When a robot vacuum runs, its dust bin is 2,200 Pa below the room, and air must not leak in under the bin's removable cover, which the owner takes off by hand at each emptying. The rim's outer outline is a rectangle of 192 x 61 mm with 14.5 mm corners, joined at the middle of one long side by a nose 132 mm wide that stands out 30 mm with 10 mm corners; inward from that outline, the bin wall's inner face lies at 1.6 mm and the outer face of a lip on the cover at 2.9 mm, both leaning in by 0.6° going down, and the lip hangs 4 mm below the rim. Fine dust and an occasional rinse are to be expected, for 30,000 bins a year.

The gap between lip and wall is 1.3 mm all round. Filling it with solid rubber would make the cover hard to push in and pull off, so the seal is a thin band with a fin that only wipes the wall.

The band is 0.7 mm thick and 3.4 mm high, within the lip's 4 mm, and is glued round it. At its lower edge the fin, only 0.3 mm thick, stands out 0.85 mm. That is 0.25 mm more than the room to the wall, so it has to bend, and should do so lightly to follow small errors in both mouldings.

A fin as thick as the band would be too stiff for that. To shorten its reach from 0.85 to 0.6 mm it must tilt by about 45°, which moves its tip by 0.6 mm. As a cantilever of EPDM with a modulus of about 2.5 MPa, that would take 3 x 2.5 x (0.7³ / 12) / 0.85³ x 0.6 = 0.21 N per mm, or roughly 110 N round the 520 mm of wall: too much for a cover worked by hand. The force goes with the cube of the thickness, and so the fin of 0.3 mm needs only about 9 N.

The outline has inner corners where the nose joins, and there a cut strip would gape or need joints. A closed ring moulded to shape has neither. EPDM stays soft and doesn't mind water. The band leans by the same 0.6° as lip and wall, which also frees the mould's core. On the outside, above the fin, the lean is an undercut of 0.03 mm, and there the soft rubber gives.

The part in build123d (millimetres):

```python
"""Cover seal. A band round the cover's lip, with a fin that wipes the inside of the bin.

The bin's rim lies at z = 67.5, with the middle of its length at x = 0; the nose points to -y.
"""

from math import radians, tan
from build123d import *

CUT = Mode.SUBTRACT
DRAFT = 0.6  # degrees, the lean of band, lip and bin wall
LEAN = tan(radians(DRAFT))
BIN_X = 96
BIN_Y0 = -20
BIN_Y1 = 41
BIN_TOP = 67.5
BIN_R = 14.5
BIN_WALL = 1.6
NOSE_X = 66
NOSE_Y = -50
NOSE_R = 10
BIN_PLAY = 1
BIN_END_PLAY = 2.5
GASKET_GAP = 2.2
SEAL_GAP = 1.3
SEAL_T = 0.7
SEAL_FIN_T = 0.3  # thinner than the band, to bend lightly
SEAL_SQUEEZE = 0.25
SEAL_H = 3.4


def rects(points, length, width, z=0, r=0, angle=0, plane=Plane.XY):
    with BuildSketch(plane.offset(z)) as sketch:
        with Locations(*points):
            if r:
                RectangleRounded(length, width, r, rotation=angle)
            else:
                Rectangle(length, width, rotation=angle)
    return sketch.sketch


def rect(x0, x1, y0, y1, z=0, r=0, plane=Plane.XY):
    return rects([((x0 + x1) / 2, (y0 + y1) / 2)], abs(x1 - x0), abs(y1 - y0), z, r, plane=plane)


def bin_plan(z, grow=0, well=False):
    """The deep part of the bin at height z, on walls that lean in from its rim. The option "well" gives the recess in the robot that takes the bin, and isn't used here."""
    g = grow - (BIN_TOP - z) * LEAN
    x, rear = (BIN_X + BIN_END_PLAY - BIN_PLAY, BIN_Y1 + GASKET_GAP - BIN_PLAY) if well else (BIN_X, BIN_Y1)
    return rect(-x - g, x + g, BIN_Y0 - g, rear + g, z, BIN_R + g)


def nose_plan(z, grow=0):
    g = grow - (BIN_TOP - z) * LEAN
    return rect(-NOSE_X - g, NOSE_X + g, NOSE_Y - g, 10, z, NOSE_R + g)


def extrude_drafted(sketch, amount, taper=DRAFT, mode=Mode.ADD):
    """An extrusion that narrows as it goes, with true planes and cones whichever way it runs."""
    solids = []
    for face in sketch.faces():
        place = Plane(face.center(), z_dir=face.normal_at()).location
        flat = place.inverse() * face
        solid = Solid.extrude_taper(flat, flat.normal_at() * abs(amount), taper)
        solids.append(place * (solid if solid.center().Z * amount > 0 else solid.mirror(Plane.XY)))
    add(solids, mode=mode)


lip, low = -BIN_WALL - SEAL_GAP, BIN_TOP - SEAL_H
with BuildPart() as seal:
    for plan in (bin_plan, nose_plan):
        extrude_drafted(plan(BIN_TOP, lip + SEAL_T), amount=-SEAL_H)
        extrude(plan(low, SEAL_SQUEEZE - BIN_WALL), amount=SEAL_FIN_T)
    for plan in (bin_plan, nose_plan):
        extrude_drafted(plan(BIN_TOP, lip), amount=-SEAL_H, mode=CUT)

result = seal.part
```
